- Job: the idler side of a tilting yoke in a classroom pan-tilt head, opposite the servo.
- Datum: the tilt axis, at the plate's inner face.
- Bearing: 4 × 8 × 3 mm, with a 9.2 × 0.6 mm flange on the inside, 0.4 mm off the datum face. Its inner ring is clamped to the cradle. The yoke's width may vary by 0.4 mm, so the outer ring must be free to slide.
- Pivot screw: a 7.6 mm head outside the bearing, ending 5.7 mm from the datum. It should hardly stand out.
- Front bracket: a flat leg 24 mm wide on the datum face, with M4 holes 28, 36 and 44 mm ahead of the axis, at mid-height and 8 mm above and below.
- Base: starts 15 mm behind the axis.
- Load: 20 N across the bearing when the head is knocked.
- Yearly need: 3,000. The pivot should be visible.

One 8 mm bore through the plate does two jobs: it seats the bearing, and its outer part swallows the 7.6 mm screw head. In 5.5 mm sheet the head stands only 0.2 mm out.

Clear acrylic shows the pivot. The outline is laser-cut with a pilot hole, and the seat is then drilled and reamed, since a tapered laser edge would not let the ring slide truly. A 0.3 mm chamfer on the inside leads the bearing in. About 1.55 mm of the ring bears in the seat, so 20 N gives 20 / (8 × 1.55) = 1.6 MPa.

The plate is 50 × 24 mm. It reaches 40 mm ahead of the axis, to take the bracket's middle row of holes, and 10 mm behind, with 10 mm corner radii at that end. Its M4 holes are 4.5 mm, so the plate can be lined up on the bearing before the screws are tightened.

CAD program (CadQuery, mm):

```python
"""Bearing plate. Plate B, the left side of the yoke: the seat of the 4 x 8 x 3 bearing also hides the pivot screw's head. The outer face is z = 0, and the inner face, which is the datum, is z = THICK."""

import cadquery as cq

GRID = 8
MARGIN = 4  # from an edge to the first row of holes
WIDTH = 24  # brackets and thick plates
LEG = 26
THICK = 5.5
PLATE_M4_HOLE = 4.5  # its play lets the bearing's seat be set in line with the tilt servo
LEAD_IN = 0.3  # chamfer at the mouth of a seat
SIDE_L = 50
SIDE_TAIL = 10
SIDE_NOSE_R = 3
BEARING_D = 8  # its seat is reamed H7, and the outer ring slides there
YOKE_SCREW_Y = LEG - MARGIN - GRID
AXIS_Y = YOKE_SCREW_Y - MARGIN + SIDE_L - SIDE_TAIL


def side_plate_outline():
    """The tilt axis is the origin, and +x points to the rear."""
    return (
        cq.Sketch()
        .push([(SIDE_TAIL - SIDE_L / 2, 0)])
        .rect(SIDE_L, WIDTH)
        .reset()
        .vertices("<X")
        .fillet(SIDE_NOSE_R)
        .reset()
        .vertices(">X")
        .fillet(SIDE_TAIL)
        .reset()
        .push([(YOKE_SCREW_Y - AXIS_Y, y) for y in (-GRID, 0, GRID)])
        .circle(PLATE_M4_HOLE / 2, mode="s")
        .reset()
    )


plate = (
    cq.Workplane("XY")
    .placeSketch(side_plate_outline())
    .extrude(THICK)
    .faces(">Z")
    .workplane(origin=(0, 0, THICK))
    .cskHole(BEARING_D, BEARING_D + 2 * LEAD_IN, 90)
)

result = plate
```
